The drone's compass has to sit far from its motor wiring, so it goes on a landing leg. Please design its housing. Datum: centre of the closed housing's underside, z up, level when the aircraft stands.

The leg is a 16 mm tube leaning 30° from upright. Its axis passes through (−4, 30, 24) and (3, 42, 0). The compass module, 32 × 32 × 9 mm, is taped to the middle of a flat lid, 52 × 52 × 2 mm, which closes the housing from below with 2.2 mm tapping screws at (±21, ±21). A 3 mm lead comes from above at (12, 10) through a rubber grommet of 5 mm bore, made for an 8 mm hole in a 1.5 mm panel.

The housing must not creep round or down the leg when landings jolt it at 80 m/s². It meets rain and splashes. 40 a year.

The module must lie level on a leg that leans, so the housing and its slanted sleeve are printed as one piece in PA12 powder. No wedge or second bracket is needed, and nylon does not disturb the compass. Plain steel screws would, as the lid's four sit only 30 mm from its middle, so they, the pinch screw and its nut are of A4 stainless steel.

The box is 52 mm square with walls and roof of 1.6 mm, which suits the grommet. It opens downward, so rain meets an unbroken roof apart from the lead's grommet. The grommet's 5 mm bore leaves 1 mm all round the 3 mm lead, and water could run down the lead onto the module, so the gap is filled with neutral-cure silicone once the lead is in. Blocks in the four corners take the lid's screws in 1.7 mm pilot holes, 9 mm deep.

The sleeve is 22 mm outside and 52 mm long, so it resists tilting. It merges into one wall of the box and reaches beyond it above and below. On the side away from the box it is slit by 1.5 mm, and one M3 screw through a pair of lugs pinches it onto the tube. The leg needs no hole, and the housing can be turned until it is true before the screw is tightened.

The part in FreeCAD (millimetres):

```python
"""Compass housing."""

import FreeCAD as App
import Part
from FreeCAD import Vector

LEG_ARMS = (60, 120, 240, 300)
ARM_Z, DIHEDRAL = 396, 5  # the arm axes meet at this height
LEG_STATION = 245
LEAD_HOLE = 8
LEG_SPLAY = 30
LEG_D = 16
LEG_SOCKET_D = 22
M3_CLEAR = 3.4
LEAD_IN = 0.4
COMPASS_AT, COMPASS_BOX, COMPASS_WALL, COMPASS_SLEEVE = (197, 304, 148), (52, 52, 24), 1.6, (272, 324)
X, Y, Z = Vector(1, 0, 0), Vector(0, 1, 0), Vector(0, 0, 1)


def corners(x, y):
    return [(x, y), (-x, y), (-x, -y), (x, -y)]


def on_arm(angle, station=0):
    """x runs out along the arm's axis."""
    root = App.Placement(Vector(0, 0, ARM_Z), App.Rotation(Z, angle))
    tilt = App.Placement(Vector(), App.Rotation(Y, -DIHEDRAL))
    return root * tilt * App.Placement(Vector(station, 0, 0), App.Rotation())


LEG_TILT = App.Placement(Vector(), App.Rotation(Y, DIHEDRAL - LEG_SPLAY))


def on_leg(angle):
    """-z runs down the leg from the arm's axis."""
    return on_arm(angle, LEG_STATION) * LEG_TILT


def lead_in(d, at, size=LEAD_IN):
    """Cone that chamfers the mouth of a hole that runs down from the given point."""
    return Part.makeCone(d / 2 - size, d / 2 + size, 2 * size, at - Z * (2 * size))


COMPASS_LEG = App.Placement(Vector(*COMPASS_AT), App.Rotation()).inverse() * on_leg(LEG_ARMS[0])
COMPASS_PINCH = Vector(LEG_D / 2 + 4.5, 0, 6 - COMPASS_SLEEVE[1])
COMPASS_LID_T, COMPASS_LID_SCREWS, COMPASS_LEAD = 2, corners(21, 21), (12, 10)

width, length, height = COMPASS_BOX
top, bottom = COMPASS_SLEEVE

housing = Part.makeBox(width, length, height - COMPASS_LID_T, Vector(-width / 2, -length / 2, COMPASS_LID_T))
upright = [e for e in housing.Edges if e.BoundBox.ZLength > 1]
housing = housing.makeFillet(4, upright)
rim = [e for e in housing.Edges if e.CenterOfMass.z > height - 0.01]
housing = housing.makeFillet(1.5, rim)

# the cavity leaves a post for the screw in each corner
inner_x, inner_y = width - 2 * COMPASS_WALL, length - 2 * COMPASS_WALL
post_x, post_y = 2 * (21 - 7 / 2), 2 * (21 - 7 / 2)  # between the posts
depth = height - COMPASS_WALL
cavity = Part.makeBox(inner_x, post_y, depth, Vector(-inner_x / 2, -post_y / 2, 0))
cavity = cavity.fuse(Part.makeBox(post_x, inner_y, depth, Vector(-post_x / 2, -inner_y / 2, 0))).removeSplitter()
housing = housing.cut(cavity)

for x, y in COMPASS_LID_SCREWS:
    housing = housing.cut(Part.makeCylinder(0.85, 11, Vector(x, y, 0)))  # screws of A4 stainless steel, here and in the lugs: plain steel would disturb the compass
# for the grommet, which is filled with silicone round the lead
housing = housing.cut(Part.makeCylinder(LEAD_HOLE / 2, 2 * height, Vector(*COMPASS_LEAD, 0)))

# sleeve and pinch lug, drawn in the leg's frame
sleeve = Part.makeCylinder(LEG_SOCKET_D / 2, bottom - top, Vector(0, 0, -bottom))
lug = Part.makeBox(10, 8, 10, COMPASS_PINCH - Vector(5, 4, 5))
socket = sleeve.fuse(lug)
housing = housing.fuse(socket.transformed(COMPASS_LEG.toMatrix())).removeSplitter()

leg_cuts = [
    lead_in(LEG_D, Vector(0, 0, -top), 0.8),
    Part.makeCylinder(M3_CLEAR / 2, 20, COMPASS_PINCH - Y * 10, Y),
    Part.makeCylinder(3.5, 10, COMPASS_PINCH + Y * 4, Y),
    Part.makeCylinder(3.5, 10, COMPASS_PINCH - Y * 4, Y * -1),
    Part.makeCylinder(LEG_D / 2, 100, Vector(0, 0, 20 - top - 100)),
    Part.makeBox(20, 1.5, 100, Vector(0, -0.75, 20 - top - 100)),  # pinch slit
]
for tool in leg_cuts:
    housing = housing.cut(tool.transformed(COMPASS_LEG.toMatrix()))

result = housing.removeSplitter()
Part.show(result)
```
